The single landing wheel of a 2 kg model aircraft runs inside a foam fairing. Two shells, one from each side, are to line the well, carry the axle and keep grass off the foam. Design one shell; if the same one can serve both sides, so much the better.

Datum: the axle, on the centre plane.

- Wheel: 50 mm across and 14 mm wide; its hub is 12 mm wide.
- Axle: a brass sleeve 4 mm across and 12.6 mm long, centred, on an M3 × 20 cap screw with a lock nut (5.5 mm head and flats, nut 4 mm high). Only the screw's head can be reached later.
- Room: 32 mm radius and 15 mm to each side. The fairing's underside is 10 to 12 mm below the axle on the centre plane, and curves up to 8 to 9.8 mm below it at 10 mm to each side, least at the rear.

A hard landing puts 98 N on the wheel, shared by the two shells. The ground is damp grass or tarmac. We build 5,000 aircraft a year, so 10,000 shells.

Each shell takes 49 N from the axle and spreads it into foam. At 10,000 a year, injection moulded ABS is right: tough, unharmed by wet grass and easy to glue.

The shell is a round cup with 1.2 mm walls, 27 mm in inside radius and 9 mm deep, so the wheel has 2 mm of air all round. It is cut off 9 mm below the axle on the centre plane; the cut rises to 8.3 mm at the side wall, as the fairing's underside does. At the rear that is not enough: the fairing's underside is only 8 mm below the axle there, so the shell's corner stands out by 0.3 mm. The cut must rise to 7.8 mm at the side wall, with a slope of 0.12 in place of 0.07 in `WELL_MOUTH`.

A 9 mm boss runs through the side wall. Its inner face stands 6.3 mm from the centre plane, so two shells clamp the 12.6 mm sleeve and the hub turns with 0.3 mm each side. A hexagonal pocket, 5.7 mm across flats and 4.2 mm deep, holds the nut still or takes the screw's head. With that pocket and a shape alike fore and aft, one moulding serves both sides.

The pocket's floor is 1.3 mm thick; 49 N on a 3 mm screw presses it with 13 MPa, which ABS bears.

CAD program (CadQuery, mm):

```python
"""Wheel box. One of two like shells round the wheel, with a pocket for the cross screw's head or its nut. Z is the axle, 0 the centre plane."""

import math

import cadquery as cq

DRAFT = 1
ROOT_R = 0.5  # inside corners of the injection mouldings
WHEEL_D = 50
WHEEL_Z = WHEEL_D / 2
AXLE_L = 12.6
AXLE_SEAT_Y = 7.6
AXLE_BOSS_Y = 11.8
AXLE_BOSS_D = 9
NUT_POCKET = 5.7
WELL_R, WELL_HALF, WELL_WALL, WELL_LOW = 27, 9, 1.2, 16
WELL_MOUTH = cq.Plane(origin=(0, WELL_LOW - WHEEL_Z, 0), xDir=(1, 0, 0), normal=(0, 1, -0.07))

WELL_TOP = WELL_HALF + WELL_WALL

box = (
    cq.Workplane("XZ")
    .polyline([
        (WELL_R, 0),
        (WELL_R + WELL_WALL, 0),
        (WELL_R + WELL_WALL - 0.2, WELL_TOP),
        (0, WELL_TOP),
        (0, WELL_HALF),
        (WELL_R - 0.2, WELL_HALF),
    ])
    .close()
    .revolve(360, (0, 0), (0, 1))
)
box = box.edges("%CIRCLE").edges(">>Z[-2]").fillet(ROOT_R)
box = box.edges("%CIRCLE").edges(">Z").fillet(ROOT_R + WELL_WALL)
box = box.cut(cq.Workplane(WELL_MOUTH).rect(100, 100).extrude(-40))

boss = (
    cq.Workplane("XZ")
    .polyline([
        (0, AXLE_L / 2),
        (AXLE_BOSS_D / 2 - 0.1, AXLE_L / 2),
        (AXLE_BOSS_D / 2, WELL_HALF + WELL_WALL / 2),
        (AXLE_BOSS_D / 2 - 0.05, AXLE_BOSS_Y),
        (0, AXLE_BOSS_Y),
    ])
    .close()
    .revolve(360, (0, 0), (0, 1))
)
# The circles where the boss stands on the well's faces
roots = cq.selectors.BoxSelector(
    (-AXLE_BOSS_D, -AXLE_BOSS_D, WELL_HALF - 0.1),
    (AXLE_BOSS_D, AXLE_BOSS_D, WELL_TOP + 0.1),
    boundingbox=True,
)
box = box.union(boss).edges(roots).fillet(ROOT_R)

pocket_depth = AXLE_BOSS_Y - AXLE_SEAT_Y
pocket_mouth = NUT_POCKET + 2 * pocket_depth * math.tan(math.radians(DRAFT / 2))
ACROSS_CORNERS = 1 / math.cos(math.radians(30))  # of a hexagon, per width across flats
pocket = (
    cq.Workplane("XY", origin=(0, 0, AXLE_SEAT_Y))
    .polygon(6, NUT_POCKET * ACROSS_CORNERS)
    .workplane(offset=pocket_depth)
    .polygon(6, pocket_mouth * ACROSS_CORNERS)
    .loft(ruled=True)
)
box = box.cut(pocket).cut(cq.Workplane("XY").circle(1.6).extrude(AXLE_BOSS_Y))

result = box
```
